People must see from across a room which way a valve stands, so 3,000 of these a year turn 90° with a shaft under a fixed mask that leaves two opposite quarters open. From the top face of the switch box's cover, the 10 mm shaft has flats 7 mm across from 10 mm up to its end at 16.9 mm, which has a 2 mm chamfer, and the mask's inside is part of a sphere of 28.6 mm radius centred 6.5 mm below that face. The part has to slip off the shaft when the cover is lifted, stay under the mask, and find the shaft again when the cover goes back; with cover and mask apart, one must still see how the shaft's flats lie.

The mask shows two quarters at a time, so a full drum with printed sectors changes colour with a 90° turn. ABS moulds and prints well.

The drum follows the mask at 27.8 mm radius, 0.8 mm clear, and starts 2.5 mm above the cover. Its wall is 1.6 mm and narrows upwards all the way, so it leaves a plain two-part mould.

The hub has a hole 10.2 mm wide and 7.2 mm across flats, loose enough to slip off, with a 3 mm cone below that guides the shaft in. The cone centres the hub but does not turn it, and off the shaft the drum turns freely: each time before the cover goes back, turn the hub's flats in line with the shaft's, with an 8 mm wide screwdriver through the shaft's hole in the cover. The drum rests on the shaft's end. A pip on top reaches 21.7 mm, 0.4 mm under the mask, so the drum cannot ride up off the flats. A rib 18 mm long on the top lies the same way as the shaft's flats.

The model, in FreeCAD:

```python
"""Indicator. A drum with printed sectors. It slips onto the shaft's flats, and stays under the mask when the cover is lifted."""

import FreeCAD as App
import Part
from FreeCAD import Vector
from math import radians, tan

PLAY = 0.1
END_PLAY = 0.4
BASE_H = 30.5
COVER_H = 17.5
DOME_DROP = 6.5
SHADE_R = 29.8
SHADE_WALL = 1.2
FLAG_R = 27.8
FLAG_Z = 2.5
FLAG_TOP = 18.5
FLAG_WALL = 1.6
SHAFT_D = 10
FLAT_Z = 58
FLAT_AF = 7
FLAG_PIP = SHADE_R - SHADE_WALL - DOME_DROP - END_PLAY


def boss(root, tip, r):
    """A drafted boss with radius r at its tip."""
    foot = r + abs(tip - root) * tan(radians(2))
    return Part.makeCone(foot, r, abs(tip - root), Vector(0, 0, root), Vector(0, 0, tip - root))


def drum(inset):
    """A slice of a sphere about the mask's centre."""
    r, top = FLAG_R - inset, FLAG_TOP - inset
    ball = Part.makeSphere(r, Vector(0, 0, -DOME_DROP))
    return ball.common(Part.makeCylinder(FLAG_R, top - FLAG_Z, Vector(0, 0, FLAG_Z)))


def slot(length, width, z):
    """The outline of a slot along x, on height z."""
    r = width / 2
    x = length / 2 - r
    a, b, c, d = Vector(-x, -r, z), Vector(x, -r, z), Vector(x, r, z), Vector(-x, r, z)
    return Part.Wire([
        Part.LineSegment(a, b).toShape(),
        Part.Arc(b, Vector(x + r, 0, z), c).toShape(),
        Part.LineSegment(c, d).toShape(),
        Part.Arc(d, Vector(-x - r, 0, z), a).toShape(),
    ])


seat, ceiling = FLAT_Z + 0.5 - BASE_H - COVER_H, FLAG_TOP - FLAG_WALL
p = drum(0).cut(drum(FLAG_WALL))
p = p.fuse(boss(ceiling, seat - 3, SHAFT_D / 2 + 1.3)).removeSplitter()
p = p.cut(Part.makeCone(SHAFT_D / 2 + 0.4, SHAFT_D / 2 + 2 * PLAY, 3, Vector(0, 0, seat - 3)))

# the bore with its two flats narrows towards the ceiling
depth = ceiling - seat
draft = depth * tan(radians(0.55))
bore_r, flat_y = SHAFT_D / 2 + PLAY, FLAT_AF / 2 + PLAY
bore = Part.makeCone(bore_r, bore_r - draft, depth, Vector(0, 0, seat))
flats = Part.Face(Part.makePolygon([
    Vector(-SHAFT_D, -flat_y, seat),
    Vector(-SHAFT_D, flat_y, seat),
    Vector(-SHAFT_D, flat_y - draft, ceiling),
    Vector(-SHAFT_D, -flat_y + draft, ceiling),
    Vector(-SHAFT_D, -flat_y, seat),
])).extrude(Vector(2 * SHAFT_D, 0, 0))
p = p.cut(bore.common(flats))

draft = tan(radians(5))
rib = Part.makeLoft([
    slot(18, FLAG_WALL, FLAG_TOP),
    slot(18 - 2 * draft, FLAG_WALL - 2 * draft, FLAG_TOP + 1),
], True, True)
p = p.fuse(rib)  # shows how the flats lie
p = p.fuse(boss(FLAG_TOP, FLAG_PIP, 1.1))  # the mask over this pip keeps the drum on

result = p.removeSplitter()
Part.show(result)
```
